Please design the part that clamps a turntable bearing's inner ring to its spindle from below. The table carries a 9 kg wafer pod in a clean room and turns at 45°/s.

All sizes are in mm from the table's axis and the bearing's lower face.

- Bearing: crossed roller, 50 x 80 x 13. Its inner ring may be touched out to 57 across.
- Spindle: fills the 50 bore and rests on the ring's top with a shoulder. Its lower end stops 0.1 above the bearing's lower face. It has a 20 bore, through which nothing passes, and four M4 threads, 9 deep, on a 36 circle at 45° to the axes.
- Pedestal: stands still around the part, with a bore of 74.
- Base plate: 40 below the bearing.

The pod's weight goes through the shoulder. This part takes the lifting side when a pod lands on one pin, 140 off the axis: 88.3 x 0.14 = 12.4 N m. Fifty machines a year use one each.

A plain disc does this job. It is turned from aluminium bar, drilled, tumbled and anodised.

Its diameter of 57 is as far out as the inner ring may be touched. That gives 3.5 mm of grip all round, and leaves 8.5 to the standing pedestal. The clamping face needs no step: the spindle ends 0.1 short, so the disc meets the bearing ring before the spindle.

The tilt of 12.4 N m, taken across the disc, is 12.4 / 0.057 = 218 N at one edge. The M4 screw nearest to that edge can take about all of it, which is little beside the 2 kN or so to which it is tightened. At 5 mm thick, the disc lets M4 x 12 screws reach almost 7 mm into the spindle's 9 mm threads.

The centre stays solid, since nothing passes through the spindle. The holes are plain 4.5 ones without counterbores, because there is ample height for the heads above the base plate.

The part in OpenSCAD (millimetres):

```openscad
// Spindle cap.

$fn = 96;

eps = 0.01;

CLEAR_M4 = 4.5;
RING_INNER_SHOULDER = 57;
SPINDLE_CAP_SCREWS = 36;  // bolt circle diameter
SPINDLE_CAP_T = 5;

module bolt_circle(d, count, start = 0) {
    for (k = [0 : count - 1])
        rotate([0, 0, start + 360 * k / count])
            translate([d / 2, 0, 0])
                children();
}

// Clamps the table bearing's inner ring from below.
// Origin: on the face that meets the ring; z points down, away from the bearing
difference() {
    cylinder(d = RING_INNER_SHOULDER, h = SPINDLE_CAP_T);
    bolt_circle(SPINDLE_CAP_SCREWS, 4, 45)
        translate([0, 0, -eps])
            cylinder(d = CLEAR_M4, h = SPINDLE_CAP_T + 2 * eps);
}
```
